- Insulates the earthed roof and far wall of a power supply from live parts at up to 390 V.
- Datum: card end for x, latch side for y, the roof's outer face for z. Roof and wall are 0.76 thick; the far wall's inner face is at y 72.7.
- A heat sink (x 79 to 185, y 38 to 52) and a choke (x 119 to 152, y 53 to 71) come within 1.9 of the roof. The choke is 1.7 from the far wall.
- Mains to earthed metal needs 2.5 in air or solid insulation.
- Keep clear of a fan plate at x above 188.7 with y above 27.6, a panel flange at x above 242, wall tabs at x 70 to 75 and 186 to 191, and wall slots above z 34.
- Rubber bumpers press on it at (86, 45) and (135.5, 45).
- Air to 60 °C. 100,000 a year.

The air gaps of 1.9 and 1.7 mm are too small, so solid film has to make up for them. I use 0.4 mm polycarbonate of class V0, self-adhesive, cut on a steel-rule die and folded once.

The roof part covers x 40 to 188 over nearly the full width. A tongue runs on to x 236, kept below y 27 so that it passes the fan plate. At the sink's end the film reaches 3 mm further, and the path round its edge is over 3.5 mm.

The flap on the far wall runs from x 77.2 to 184.4, between the two tabs, and covers the whole length of the choke. It stops at z 33.5, just short of the slots. The fold has a 0.6 mm inside radius, and the corners of the roof part are rounded by 2 mm so that they do not lift.

The part in FreeCAD (millimetres):

```python
"""Cover liner."""

import math

import FreeCAD as App
import Part
from FreeCAD import Vector

W = 73.5
T = 0.76  # 22 gauge strip; inside bend radii equal the thickness
FAN = 40
PLATE_T = 0.1
H = FAN + 2 * PLATE_T  # the fan fills windows in floor and roof, and a plate closes each
MID = W / 2
HOOKS = [70.2, 139.4, 186.4]
HOOK_H = 6
TABS = [0, HOOKS[0], HOOKS[2]]
LINER_T = 0.4

BEND_R = 0.6  # inside radius of the liner's bend

start, end = TABS[1] + 7, TABS[2] - 2
far, top = W - T, H - HOOK_H - 0.7
outer_r = BEND_R + LINER_T

outline = [(40, 3), (236, 3), (236, 27), (188, 27), (188, W - 3), (40, W - 3)]
points = [Vector(x, y, T) for x, y in outline]
liner = Part.Face(Part.makePolygon(points + points[:1])).extrude(Vector(0, 0, LINER_T))
upright = [e for e in liner.Edges if e.BoundBox.ZLength > LINER_T / 2]
liner = liner.makeFillet(2, upright)


# Flap bent up along the far wall
def at(y, z):
    return Vector(start, y, z)


def bend(r):
    """Middle point of the bend at radius r."""
    d = r * math.sqrt(0.5)
    return at(far - outer_r + d, T + outer_r - d)


profile = [
    Part.LineSegment(at(MID, T), at(far - outer_r, T)),
    Part.Arc(at(far - outer_r, T), bend(outer_r), at(far, T + outer_r)),
    Part.LineSegment(at(far, T + outer_r), at(far, top)),
    Part.LineSegment(at(far, top), at(far - LINER_T, top)),
    Part.LineSegment(at(far - LINER_T, top), at(far - LINER_T, T + outer_r)),
    Part.Arc(at(far - LINER_T, T + outer_r), bend(BEND_R), at(far - outer_r, T + LINER_T)),
    Part.LineSegment(at(far - outer_r, T + LINER_T), at(MID, T + LINER_T)),
    Part.LineSegment(at(MID, T + LINER_T), at(MID, T)),
]
flap = Part.Face(Part.Wire([s.toShape() for s in profile])).extrude(Vector(end - start, 0, 0))

result = liner.fuse(flap).removeSplitter()
Part.show(result)
```
